On each side of a robot's waist a printed nylon pod sticks out and is easily scraped. We want a round bump plate on its flat outer face, in the robot's blue, tough enough that the colour lasts. Two per robot, 60 a year.

Datum: the pod's outer face, z = 0, positive outward, and the centre of its rounded end, which has a 51 mm radius. The face offers eight 2.3 mm pilot holes for 2.9 mm tapping screws on an 82 mm circle, the first at 22.5 degrees. The arm swings past outside, so stay within 15 mm of the face. Nothing may catch on clothes or cables. The plate carries no working load, but weight counts.

Scrapes and a lasting colour point to anodised aluminium, and a round plate is quickest on the lathe. I turn it from 6061, which takes a coloured anodic layer well.

The disc is 98 mm across, 2 mm inside the pod's edge, and 11 mm high. Its rim slopes in to 90 mm over the last 4 mm, so an edge slides off it.

To save weight it is hollow from behind. The middle is a skin 2 mm thick, and the outer wall is 2.5 mm. A milled pocket between them leaves eight bosses, which stand on the pod and carry the screws. The screws' heads lie in counterbores about 2.6 mm below the front, so nothing sticks out to catch. Each screw clamps 6 mm of metal.

The model, in CadQuery:

```python
"""Waist disc."""

import math
import cadquery as cq


def polar(radius, angle, centre=(0, 0)):
    return centre[0] + radius * math.cos(math.radians(angle)), centre[1] + radius * math.sin(math.radians(angle))


WAIST_DISC = [(72, 0), (98, 0), (98, 7), (90, 11), (0, 11), (0, 9), (72, 9)]  # (diameter, z)
COUNT = 8
STEP = 360 / COUNT
RIM = 93 / 2
BOSS, BOSS_CIRCLE = 13 / 2, 85 / 2
CUTTER = 4.5


def around():
    """A pocket that leaves a boss at each spot, with the cutter's radius in each sharp corner."""
    inner, reach = RIM - CUTTER, BOSS + CUTTER
    swing = math.degrees(math.acos((inner**2 + BOSS_CIRCLE**2 - reach**2) / (2 * inner * BOSS_CIRCLE)))

    def on_boss(angle, side):
        bx, by = polar(BOSS_CIRCLE, angle)
        cx, cy = polar(inner, angle + side * swing)
        return bx + (cx - bx) * BOSS / reach, by + (cy - by) * BOSS / reach

    outline = cq.Workplane("XY").moveTo(*polar(RIM, swing - STEP / 2))
    for k in range(COUNT):
        angle = STEP / 2 + STEP * k
        outline = (
            outline
            .threePointArc(polar(RIM, angle - STEP / 2), polar(RIM, angle - swing))
            .tangentArcPoint(on_boss(angle, -1), relative=False)
            .threePointArc(polar(BOSS_CIRCLE - BOSS, angle), on_boss(angle, 1))
            .tangentArcPoint(polar(RIM, angle + swing), relative=False)
        )
    return outline.close()


part = (
    cq.Workplane("XZ")
    .polyline([(d / 2, z) for d, z in WAIST_DISC])
    .close()
    .revolve(360, (0, 0, 0), (0, 1, 0))
)
part = part.cut(around().extrude(7))

# Clearance holes, with counterbores for the screw heads
part = (
    part.faces(">Z")
    .workplane(origin=(0, 0, 11))
    .polarArray(82 / 2, STEP / 2, 360, COUNT)
    .cboreHole(3.4, 5.5 + 1.2, 5)
)

result = part
```
